We need the hinged lid of a switch box 374 x 182 mm outside. It also carries the operating lever. Indoors, IP20, no gasket.

The lever's pivot is on the centreline, 111.5 mm from the box's middle toward the head. From that pivot, x toward the foot:

- pivot shoulder 9.8 mm; a second one at y -72;
- two 9 mm sleeves at 16 mm radius, either side, swinging 26 degrees each way;
- a stud with a 7.9 mm tail at x 25.5, y 73.5.

A separate 2.5 mm plate under the lid bears and stops the lever, which may be pulled with 200 N at 87 mm. The lid itself must not touch the shoulders or sleeves.

At the head end a 3 mm thick catch comes up 66 to 69 mm from the pivot, sweeping from y -7 to 15.5, and hooks over the lid at the y -7 side. The hinge leaf, 168 mm long, lies on the outside of the foot edge.

A shallow tray suits this: 1.5 mm DC01, laser cut, with four lips folded on the brake and powder coated. At 381 x 188 mm it leaves 2 mm at each end of the box and 1.5 mm at each side. The lips are 15 mm deep over all and meet at the corners, so the overlap keeps fingers out without a gasket. The foot lip also gives the hinge leaf a face to be welded to.

The lever's loads belong to the plate underneath, so the pivot holes and slots here are larger than the plate's. The pivot holes are 10.6 mm for 9.8 mm shoulders. The curved slots are 10.6 mm wide for 9 mm sleeves and run past both ends of the swing. The 17.4 N m from a 200 N pull therefore never lands on the thin edge.

A 7.7 x 22.8 mm slot passes the catch. The stud has a close 8 mm hole, since it is riveted there.

The model, in FreeCAD:

```python
"""Cover. The origin is the box's middle, on the lid's top face; the lever's pivot is at x -111.5."""

from math import cos, degrees, radians, sin
import FreeCAD as App
import Part
from FreeCAD import Vector

SHEET = 1.5
PLATE = 3
PLAY = 0.2
PIVOT_D = 10
TAIL_D = 8
SPACER = 5
COVER_L, COVER_W, LIP, TOP = 381, 188, 15, 191
BOX_L = 374
LEVER_X = -111.5
THROW = 26
DRIVE_R = 16
SLEEVE_D = 9
RUB_STUD = (-86, 73.5)
RELEASE_Y = -72
CATCH = Vector(-BOX_L / 2 + SHEET, -11, TOP - 50)  # under its hook, so that a pull on the cover keeps it shut
LATCH_W = 14


def polar(r, angle):
    """A point at an angle clockwise from the sketch's up."""
    return Vector(r * sin(radians(angle)), r * cos(radians(angle)), 0)


def rounded(length, width, top, r):
    """A block along x from the lips' edge up to top, with its long upper edges rounded."""
    block = Part.makeBox(length, width, LIP + top, Vector(-length / 2, -width / 2, -LIP))
    edges = [
        e for e in block.Edges
        if abs(e.CenterOfMass.z - top) < 0.01 and abs(abs(e.CenterOfMass.y) - width / 2) < 0.01
    ]
    return block.makeFillet(r, edges)


def bent(length, width):
    """A sheet along x with both sides bent down."""
    outside = rounded(length, width, 0, 2 * SHEET)
    return outside.cut(rounded(length, width - 2 * SHEET, -SHEET, SHEET))


def disc(d, x, y):
    """A round face."""
    return Part.Face(Part.Wire(Part.makeCircle(d / 2, Vector(x, y, 0))))


def track(r, start, end, pin):
    """A curved slot whose ends stop a pin at two angles."""
    short = degrees(0.5 / r)
    a, middle, b = start + short, (start + end) / 2, end - short
    w = (pin + 1) / 2
    arcs = [
        Part.Arc(polar(r + w, a), polar(r + w, middle), polar(r + w, b)),
        Part.Arc(polar(r + w, b), polar(r, b) + polar(w, b + 90), polar(r - w, b)),
        Part.Arc(polar(r - w, b), polar(r - w, middle), polar(r - w, a)),
        Part.Arc(polar(r - w, a), polar(r, a) + polar(w, a - 90), polar(r + w, a)),
    ]
    return Part.Face(Part.Wire([arc.toShape() for arc in arcs]))


def cover_holes(room=0):
    """The two pivot holes, and the curved slots for the lever's sleeves; room keeps the lid clear of them."""
    pivots = [disc(PIVOT_D + room, 0, y) for y in (0, RELEASE_Y)]
    return pivots + [track(DRIVE_R, a - THROW, a + THROW, SLEEVE_D + room) for a in (0, 180)]


x, y = (COVER_L - SHEET) / 2, (COVER_W - SHEET) / 2
along = bent(COVER_L - 4 * SHEET, COVER_W)
across = bent(COVER_W - 4 * SHEET, COVER_L).rotated(Vector(0, 0, 0), Vector(0, 0, 1), 90)

# the lips close the corners
lips = []
lip_h = LIP - 2.5 * SHEET
end_w = COVER_W - 2 * SHEET - 0.6
for side in (-1, 1):
    lips.append(Part.makeBox(COVER_L, SHEET, lip_h, Vector(-COVER_L / 2, side * y - SHEET / 2, -LIP)))
    lips.append(Part.makeBox(SHEET, end_w, lip_h, Vector(side * x - SHEET / 2, -end_w / 2, -LIP)))
cover = along.multiFuse([across] + lips).removeSplitter()

holes = [face.translated(Vector(LEVER_X, 0, 0)) for face in cover_holes(room=0.6)]
holes.append(disc(TAIL_D, *RUB_STUD))
holes.append(Part.makePlane(7.7, 22.8, Vector(CATCH.x + SPACER + PLATE + 1.2 - 7.7, -LATCH_W / 2 - PLAY, 0)))
for face in holes:
    cover = cover.cut(face.extrude(Vector(0, 0, -SHEET)))

result = cover.removeSplitter()
Part.show(result)
```
